This is the front cover of a tow tug, between its two side panels. Datum: floor, centre line, front corner line.

The panels' front faces sweep back 20° and would meet 189 mm ahead of the corner line, but they end 170 mm from the centre. They stand on the deck, 209 mm up, and have M6 threads at x ±184, heights 282 and 530. The deck's front edge, 190 to 209 mm up, runs up to 0.5 mm inside the line of those faces and stops 64 mm either side of the centre, at a notch for the scanner. Below 190 mm a scanner looks out and needs a free view.

The scanner's body stands behind the cover: radius 62 mm about a point 108 mm ahead of the corner line, up to 314 mm. Its status display, 104 mm wide, 278 to 307 mm up, must be readable from the front.

A service hatch, 344 × 214 mm, centred 475 mm up, screws on from outside at x ±159, heights 396 and 554. A top plate closes the cover at 624 mm. Expect splashes and bumps. 60 a year.

A sharp point would be the first thing to hit a shin, so the sheet is rolled to an inside radius of 200 mm at the tip. The deck limits that radius: at 200 mm the cover clears the corners of its notch by 0.4 mm, and beyond about 228 mm it would touch them. The scanner's body, 6 mm behind the cover, would allow about 300 mm.

The sheet is 1.9 mm DC01, laser-cut and rolled. It laps the panels by 30 mm a side and takes four M6 screws in 6.6 mm holes. The middle reaches down to 196 mm, over the deck's edge but above the scanner's view; the laps end at the deck's top.

The display's window is 122 × 66 mm, with arched top and foot. The service opening is 292 × 186 mm, so the hatch overlaps it by 26 mm at the sides and 14 mm above and below. Four 8.7 mm holes beside it take clinch nuts for the hatch.

The top plate is welded on.

The model, in CadQuery:

```python
"""Nose cover."""

import math
import cadquery as cq

SIDES = (-1, 1)


def sin(degrees):
    return math.sin(math.radians(degrees))


def cos(degrees):
    return math.cos(math.radians(degrees))


def tan(degrees):
    return math.tan(math.radians(degrees))


SHEET = 1.9
SLAB = 19.05
CLEAR = {3: 3.4, 4: 4.5, 5: 5.5, 6: 6.6, 8: 9, 10: 11, 12: 13.5, 16: 17.5}
CLINCH = {3: (4.2, 6.3, 1.5), 5: (6.4, 8.7, 2), 6: (8.7, 11, 4)}  # hole, body diameter, body height
HALF = 520
SWEEP = 20  # of the V front
NOSE_R, NOSE_HALF, NOSE_FOOT, NOSE_TOP = 200, 200, 196, 626
PANEL_END = 170
DECK_Z = 190
DECK_TOP = DECK_Z + SLAB
HATCH_HALF = 172
HATCH_Z = (368, 582)
HATCH_LAP = 26
SLOT_HALF, SLOT_Z, SLOT_SAG, SLOT_CROWN = 61, (279, 321), 18, 6


def vee(x, out=0.0):
    """The point of the V front at x, moved out square to the face."""
    return x + math.copysign(1, x) * out * sin(SWEEP), (abs(x) - HALF) * tan(SWEEP) - out * cos(SWEEP)


def tip(out=0.0):
    return 0, -HALF * tan(SWEEP) - out / cos(SWEEP)


def on_vee(x, z, out=0.0):
    """A plane on the V front, with its normal pointing out of the face."""
    side = math.copysign(1, x)
    return cq.Plane(
        origin=(*vee(x, out), z),
        xDir=(cos(SWEEP), side * sin(SWEEP), 0),
        normal=(side * sin(SWEEP), -cos(SWEEP), 0),
    )


NOSE_SCREWS = [on_vee(s * 184, z, SHEET) for s in SIDES for z in (282, 530)]
HATCH_SCREWS = [on_vee(s * 159, z, 2 * SHEET) for s in SIDES for z in (396, 554)]

centre = tip()[1] + NOSE_R / cos(SWEEP)


def nose_band(half, heights, out, thickness):
    """A bent sheet that follows the nose between two heights."""
    outer = NOSE_R + out
    inner = outer - thickness
    return (
        cq.Workplane("XY", origin=(0, 0, heights[0]))
        .moveTo(*vee(-half, out))
        .lineTo(-outer * sin(SWEEP), centre - outer * cos(SWEEP))
        .threePointArc((0, centre - outer), (outer * sin(SWEEP), centre - outer * cos(SWEEP)))
        .lineTo(*vee(half, out))
        .lineTo(*vee(half, out - thickness))
        .lineTo(inner * sin(SWEEP), centre - inner * cos(SWEEP))
        .threePointArc((0, centre - inner), (-inner * sin(SWEEP), centre - inner * cos(SWEEP)))
        .lineTo(*vee(-half, out - thickness))
        .close()
        .extrude(heights[1] - heights[0])
    )


def nose_patch(half, heights, out, thickness, radius):
    """A round-cornered patch that follows the nose."""
    return (
        nose_band(half, heights, out, thickness)
        .edges()
        .filter(lambda edge: abs(edge.Length() - thickness) < 0.01)
        .fillet(radius)
    )


nose = nose_band(NOSE_HALF, (NOSE_FOOT, NOSE_TOP - SHEET), SHEET, SHEET)
for s in SIDES:
    nose = nose.cut(
        cq.Workplane(on_vee(s * NOSE_HALF, NOSE_FOOT))
        .box(2 * (NOSE_HALF - PANEL_END) / cos(SWEEP), 2 * (DECK_TOP - NOSE_FOOT), 10)
    )
nose = nose.cut(nose_patch(HATCH_HALF - HATCH_LAP, (HATCH_Z[0] + 14, HATCH_Z[1] - 14), 5, 10, 12))

sections = []
for scale_up in (0.9, 1.1):  # the scanner's window, square to the rolled sheet
    half = SLOT_HALF * scale_up
    sections.append(
        cq.Workplane("XZ")
        .workplane(offset=scale_up * math.sqrt(NOSE_R ** 2 - SLOT_HALF ** 2) - centre)
        .moveTo(-half, SLOT_Z[0])
        .threePointArc((0, SLOT_Z[0] - SLOT_SAG), (half, SLOT_Z[0]))
        .lineTo(half, SLOT_Z[1])
        .threePointArc((0, SLOT_Z[1] + SLOT_CROWN), (-half, SLOT_Z[1]))
        .close()
        .val()
    )
nose = nose.cut(cq.Workplane(obj=cq.Solid.makeLoft(sections, True)))

for place in NOSE_SCREWS:
    nose = nose.cut(cq.Workplane(place).circle(CLEAR[6] / 2).extrude(-2 * SHEET))
for place in HATCH_SCREWS:
    nose = nose.cut(cq.Workplane(place).circle(CLINCH[6][0] / 2).extrude(-3 * SHEET))

result = nose
```
